Housing for a tractor's steered drive wheel: it holds the gears, their oil and the wheel's bearings. Datum: steering axis; y along the axle, depth down from the lid face.

- Lid: six M8 at (x ±87, y -23), (±87, 75), (±72, 124); 8 mm dowels at (±88, 26).
- Axle at depth 175: 68 × 8 seal from y 13; 80 mm bearing cup from y 23, with a 0.5 mm shim behind it; cover at y 140 with a 160 mm spigot and eight M6 on 172 mm.
- Upright pinion at y 82.5: 52 mm cups between depths 90 and 32, shimmed, held by a circlip.
- Bevel gears: the wheel 151 mm across on the axle, y 74 to 123; the pinion 37 mm across.
- Spur gears: 141 mm across at y 82.5, depths 4 to 21; 30 mm at y 0, depths 1 to 21.
- Tyre 250 × 80 mm, centred on y 0. Its wheel is hollow on the housing's side: 150 mm across, back to the hub at y 3.
- One oil bath for all gears, with a level plug. The vent is in the lid at (-74, 10), the drain in the cover.
- Wheel load 3 kN; pull 1,920 N at the floor.
- Wet. 60 a year.

The shape is a drum along the axle, a neck round the pinion and a flat pan under the lid. At 60 a year a sand casting gives this in one oil-tight piece. Iron is stiff, and holds the bearing seats without liners. The mould parts on the plane through both axes, and cores hollow out the drum, the neck and the pan.

Most walls are near equal: 12 mm round the drum, 11 mm in the pan's far side, about 10 mm in the pan's floor and the neck. Round the rest of the pan, where the lid's screws need iron, the wall is 16 to 27 mm, and at each dowel the iron is a lump nearly 40 mm across. The foundry must feed or chill these two lumps, or they may shrink and turn porous. Two webs brace the neck against the wheel's load. Lid and cover faces carry 2.5 to 5 mm of stock for machining.

The pan passes 13 mm above the tyre, and the neck 6.5 mm beside it. Shimmed cups sit in sliding seats, so they come out by hand during trials.

Two 9 mm ways, drilled down through the webs, join pan and drum, so oil passes beside the pinion's bearings and not only through them. The level plug enters the pan's far side.

The model, in FreeCAD:

```python
"""Gear case. x and y are the brief's; z runs up from the floor, with the lid face at z 300, so a depth is 300 - z."""

import math
import FreeCAD as App
import Part
from FreeCAD import Vector

PITCH = {3: 0.5, 4: 0.7, 5: 0.8, 6: 1.0, 8: 1.25, 10: 1.5, 12: 1.75, 20: 2.5}
LEAD_IN = 1
WHEEL_D = 250
AXLE_Z = WHEEL_D / 2
SPUR_M, MOTOR_TEETH, SPUR_TEETH = 1.5, 18, 92
LAY_Y = SPUR_M * (MOTOR_TEETH + SPUR_TEETH) / 2
CASE_TOP, PAN_LOW, PAN_FLOOR, PAN_R = 300, 264, 274, 84
DRUM_R, DRUM_FACE, DRUM_BORE, DRUM_FLOOR, BOSS_END = 92, 140, 160, 62, 10
CUP_Y, LAY_SEAT, LAY_CLIP, PINION_BORE = 23, 210, 268, 44
SEAL_Y = 13
SEAL = (50, 68, 8)
SEAL_LIP = 60
STOCK, PAN_ROOM = 3, (73, 22, 60)  # radii round spur gear and motor pinion, and the reach of the two quiet bays beside the pinion
PORT_Y, PORT_FACE, PORT_Z = 164, 16, 289  # one bath of 1.2 L for both stages; filled to the level plug, the spur gears dip 5 mm in it, under 0.18 L of air
OIL_WAY, OIL_WAY_X, OIL_WAY_END = 9, 44, 184  # down both webs: the oil reaches the drum, and its air leaves, beside the pinion's bearings
CASE_SCREWS = [(s * x, y) for x, y in ((87, -23), (87, 75), (72, 124)) for s in (1, -1)]
CASE_DOWELS = [(s * 88, 26) for s in (1, -1)]
COVER_PCD = 172
COVER_SCREWS = 8
TAPER, LAY_TAPER = (40, 80, 19.75, 18, 16), (25, 52, 16.25, 15, 13)  # 30208 and 30205: bore, outside, width, cone, cup
SHIM = 0.5  # under the lower pinion cup it sets the pinion's depth, behind the case's cup the backlash, and over the upper cup and under the cover the two preloads


def sin(angle):
    return math.sin(math.radians(angle))


def cos(angle):
    return math.cos(math.radians(angle))


def tan(angle):
    return math.tan(math.radians(angle))


def polar(r, angle):
    return (r * cos(angle), r * sin(angle))


def circle_of(pcd, count, start=0):
    return [polar(pcd / 2, start + k * 360 / count) for k in range(count)]


def mirrored(points):
    """An outline that is symmetric about its first axis, from one half."""
    return [*points, *[(a, -b) for a, b in reversed(points)]]


def polygon(points):
    return Part.Face(Part.makePolygon([*points, points[0]]))


def half_section(*points):
    """The half section of a round piece, from (diameter, z) corners."""
    return polygon([Vector(d / 2, 0, z) for d, z in points])


def rounded(before, corner, after, r):
    """Start, middle and end of the arc that rounds a corner."""
    a = (before - corner).normalize()
    b = (after - corner).normalize()
    half = a.getAngle(b) / 2
    reach = r / math.tan(half)
    middle = corner + (a + b).normalize() * (r / math.sin(half) - r)
    return corner + a * reach, middle, corner + b * reach


def hole(d, depth):
    """A one-sided hole, down from z = 0."""
    return Part.makeCylinder(d / 2, depth, Vector(0, 0, -depth))


def lead_in(d):
    """The chamfer at the mouth of a bore."""
    return Part.makeCone(d / 2, d / 2 + LEAD_IN, LEAD_IN, Vector(0, 0, -LEAD_IN))


def drilled(d, depth):
    """A blind hole with the drill's point."""
    section = half_section((0, 0), (d, 0), (d, -depth), (0, -depth - d / 2 / tan(70)))
    return section.revolve(Vector(0, 0, 0), Vector(0, 0, 1), 360)


def tapped(d, depth):
    """A blind thread, drilled three pitches deeper."""
    return drilled(round(d - PITCH[d], 1), depth + 3 * PITCH[d]).fuse(hole(d, depth))


ALONG_Y = App.Rotation(Vector(1, 0, 0), -90)
WHEEL = App.Placement(Vector(0, 0, AXLE_Z), ALONG_Y)
LEVEL_PORT = App.Placement(Vector(0, PORT_Y, PORT_Z), ALONG_Y)  # at full right lock it faces forward, to a window in the tractor's nose


def pan_outline():
    """The hull of the circles, which are listed anticlockwise."""
    circles = [((0, 0), 44), *[(p, 13) for p in CASE_SCREWS[::2]],
               ((0, LAY_Y), PAN_R), *[(p, 13) for p in reversed(CASE_SCREWS[1::2])]]
    circles = [(Vector(x, y, 0), r) for (x, y), r in circles]
    following = circles[1:] + circles[:1]
    normals = []
    for (a, ra), (b, rb) in zip(circles, following):
        along = b - a
        angle = math.atan2(along.y, along.x) - math.acos((ra - rb) / along.Length)
        normals.append(Vector(math.cos(angle), math.sin(angle), 0))
    edges = []
    for k, (at, r) in enumerate(circles):
        arrive, leave = normals[k - 1], normals[k]
        middle = (arrive + leave).normalize()
        next_at, next_r = following[k]
        edges.append(Part.Arc(at + arrive * r, at + middle * r, at + leave * r).toShape())
        edges.append(Part.makeLine(at + leave * r, next_at + leave * next_r))
    return Part.Face(Part.Wire(edges))


def pan_room(height):
    _, r, reach = PAN_ROOM
    slot = Part.Wire([
        Part.makeLine(Vector(-reach, -r, 0), Vector(reach, -r, 0)),
        Part.Arc(Vector(reach, -r, 0), Vector(reach + r, 0, 0), Vector(reach, r, 0)).toShape(),
        Part.makeLine(Vector(reach, r, 0), Vector(-reach, r, 0)),
        Part.Arc(Vector(-reach, r, 0), Vector(-reach - r, 0, 0), Vector(-reach, -r, 0)).toShape(),
    ])
    room = Part.makeCylinder(PAN_ROOM[0], height, Vector(0, LAY_Y, 0))
    return room.fuse(Part.Face(slot).extrude(Vector(0, 0, height))).removeSplitter()


def drum_casting(stock):
    points = [Vector(d / 2, 0, z) for d, z in (
        (0, BOSS_END - 1), (100, BOSS_END + 1), (100, 47), (2 * DRUM_R, 52),
        (2 * DRUM_R, DRUM_FACE + stock - 0.5), (150, DRUM_FACE + stock + 0.5), (0, DRUM_FACE + stock + 0.5))]
    edges = []
    at = points[0]
    for k in (1, 2, 3):
        start, middle, end = rounded(points[k - 1], points[k], points[k + 1], 4)
        edges.append(Part.makeLine(at, start))
        edges.append(Part.Arc(start, middle, end).toShape())
        at = end
    edges.extend(Part.makePolygon([at, *points[4:], points[0]]).Edges)
    section = Part.Face(Part.Wire(edges))
    return section.revolve(Vector(0, 0, 0), Vector(0, 0, 1), 360)


def case_casting(stock):
    """The gear case as cast, parted at x = 0, with that much stock on its two machined faces."""
    drum = drum_casting(stock).transformed(WHEEL.toMatrix())

    low, high, draft = PAN_LOW - 1, CASE_TOP + 2 + stock, 105 * tan(1)
    pan = polygon([Vector(x, -55, z) for x, z in (
        (-105, low + draft), (0, low), (105, low + draft),
        (105, high - draft), (0, high), (-105, high - draft))]).extrude(Vector(0, 230, 0))
    pan = pan.common(pan_outline().extrude(Vector(0, 0, 2 * CASE_TOP)))

    # round the pinion, with a web to either side
    height = PAN_LOW + 10 - AXLE_Z
    web = polygon([Vector(x, LAY_Y + y, AXLE_Z) for x, y in mirrored([(-72, 8), (0, 10), (72, 8)])])
    neck = Part.makeCylinder(36, height, Vector(0, LAY_Y, AXLE_Z))
    neck = neck.fuse(web.extrude(Vector(0, 0, height))).removeSplitter()
    neck = neck.makeFillet(6, [e for e in neck.Edges if e.BoundBox.ZLength > 1 and abs(e.CenterOfMass.x) > 20])

    casting = pan.fuse(drum).fuse(neck).removeSplitter()
    # where the neck meets the underside of the pan
    root = [e for e in casting.Edges
            if abs(e.CenterOfMass.z - PAN_LOW) < 5
            and abs(e.CenterOfMass.x) < 73
            and abs(e.CenterOfMass.y - LAY_Y) < 37]
    return casting.makeFillet(4, root)


cutters = [Part.makeBox(220, 240, 10, Vector(-110, -60, CASE_TOP))]

drum_cutters = [
    (Part.makeCylinder(DRUM_R + 2, 5), DRUM_FACE),
    (hole(DRUM_BORE, DRUM_FACE - DRUM_FLOOR), DRUM_FACE),
    (lead_in(DRUM_BORE), DRUM_FACE),
    (hole(TAPER[1], DRUM_FACE - CUP_Y + SHIM), DRUM_FACE),  # H7, like the pinion's seat: the cups slide out by hand for shimming
    (lead_in(TAPER[1]), DRUM_FLOOR),
    (hole(SEAL[1], DRUM_FACE - SEAL_Y), DRUM_FACE),
    (lead_in(SEAL[1]), CUP_Y - SHIM),
    (hole(SEAL_LIP, DRUM_FACE), DRUM_FACE),
]
for cutter, z in drum_cutters:
    cutters.append(cutter.translated(Vector(0, 0, z)).transformed(WHEEL.toMatrix()))
for x, y in circle_of(COVER_PCD, COVER_SCREWS, 22.5):
    cutters.append(tapped(6, 14).translated(Vector(x, y, DRUM_FACE)).transformed(WHEEL.toMatrix()))

cutters.append(pan_room(CASE_TOP - PAN_FLOOR).translated(Vector(0, 0, PAN_FLOOR)))

cutters.append(hole(LAY_TAPER[1], CASE_TOP - LAY_SEAT + SHIM).translated(Vector(0, LAY_Y, CASE_TOP)))
cutters.append(lead_in(LAY_TAPER[1]).translated(Vector(0, LAY_Y, PAN_FLOOR)))
cutters.append(hole(PINION_BORE, CASE_TOP - AXLE_Z - 50).translated(Vector(0, LAY_Y, CASE_TOP)))
for x in (-OIL_WAY_X, OIL_WAY_X):
    cutters.append(hole(OIL_WAY, CASE_TOP - OIL_WAY_END).translated(Vector(x, LAY_Y, CASE_TOP)))
cutters.append(Part.makeCylinder(55 / 2, 2.15, Vector(0, LAY_Y, LAY_CLIP)))  # DIN 472 groove

for x, y in CASE_SCREWS:
    cutters.append(tapped(8, 18).translated(Vector(x, y, CASE_TOP)))
for x, y in CASE_DOWELS:
    cutters.append(drilled(7.8, 15).translated(Vector(x, y, CASE_TOP)))
    cutters.append(hole(8, 12).translated(Vector(x, y, CASE_TOP)))

# M10 x 1 with a spot face
cutters.append(Part.makeCylinder(PORT_FACE / 2, 5).transformed(LEVEL_PORT.toMatrix()))
cutters.append(hole(10, 14).transformed(LEVEL_PORT.toMatrix()))

case = case_casting(STOCK)
for cutter in cutters:
    case = case.cut(cutter)

result = case.removeSplitter()
Part.show(result)
```
